Two small brackets hold the nose of the robot's plastic front cover. Each takes one M6 screw, which reaches 6.4 mm past the cover's inside.

Measure radii from the vertical axis of the rounded nose, and heights from the floor. A rolled steel band, 4.8 mm thick, has its inside at radius 655.2 mm and its top edge at 492 mm; the bracket is welded to it. The cover hangs outside the band. At the screw's height, 499 mm, the cover's inside is at radius 662 mm, and it leans inward by 3° as it rises. The screw is square to that wall.

The load is the cover's own weight, plus people leaning on it. The cover comes off for service, so the thread will be used often. Make 300 a year.

The screw has to sit above the band's top edge but further out than its inside. So the ear stands behind the band and steps over it: 24 mm of height for the weld, then a 14 mm head that reaches outward to the cover.

It is laser-cut from 12.7 mm S355. That thickness lets the M6 thread go into the cut edge with more than 3 mm of steel on each side, so no nut or folded flange is needed.

The head's outer face leans 3° like the cover and stops 0.05 mm short of it. The wall therefore lies flat when the screw is tightened. The hole is drilled square to that face, and tapped 14 mm deep. The screw uses about 6 mm of it, roughly one diameter, and can't bottom. The ear is 30 mm deep at the hole, so the drill's point stays well inside.

CAD program (CadQuery, mm):

```python
"""Nose ear."""

import math
import cadquery as cq

T5 = 4.76
T13 = 12.7
PITCH = {3: 0.5, 4: 0.7, 5: 0.8, 6: 1, 8: 1.25, 10: 1.5, 12: 1.75, 16: 2}
NOSE_R = 660
NOSE_FRONT = -582
NOSE_TOP = 492
COVER_WALL, COVER_DRAFT, FORM_SKIRT = 4, 3, 20  # the forms reach FORM_SKIRT below the trimmed rim
COVER_Z = 480
NOSE_X = -590
NOSE_CENTRE = NOSE_FRONT + NOSE_R
NOSE_SCREW_Z = 499

LEAN = math.tan(math.radians(COVER_DRAFT))


def nose_wall(z):
    """The radius of the front cover's nose at a height."""
    return NOSE_CENTRE - NOSE_X - (z - COVER_Z + FORM_SKIRT) * LEAN


def drilled(pitch, diameter, depth, plane):
    """A blind hole with the drill's point, tapped to depth and drilled three pitches deeper; its axis is the plane's Y."""
    core, floor = (diameter - pitch) / 2, -depth - 3 * pitch
    return (
        cq.Workplane(plane)
        .polyline([
            (0, 0),
            (diameter / 2, 0),
            (diameter / 2, -depth),
            (core, -depth),
            (core, floor),
            (0, floor - core * 0.6),
        ])
        .close()
        .revolve(360, (0, 0), (0, 1))
    )


def nose_ear_face(z):
    return nose_wall(z) - COVER_WALL - 0.05


def make_nose_ear():
    """Stands behind the nose band and reaches over it to the front cover; X is the radius, Y the height from the floor"""
    inside, top, z = NOSE_R - T5 - 0.05, NOSE_TOP + 14, NOSE_SCREW_Z - COVER_WALL * LEAN
    screw = cq.Plane(
        origin=(nose_ear_face(z), z, T13 / 2), xDir=(0, 0, 1), normal=(-LEAN, 1, 0)
    )
    return (
        cq.Workplane("XY")
        .polyline([
            (632, 468),
            (inside, 468),
            (inside, NOSE_TOP),
            (nose_ear_face(NOSE_TOP), NOSE_TOP),
            (nose_ear_face(top), top),
            (632, top),
        ])
        .close()
        .extrude(T13)
        .edges("|Z").edges("<X").edges("<Y").fillet(8)
        .edges("|Z").edges("<X").edges(">Y").fillet(3)
        .cut(drilled(PITCH[6], 6, 14, screw))
    )


result = make_nose_ear()
```
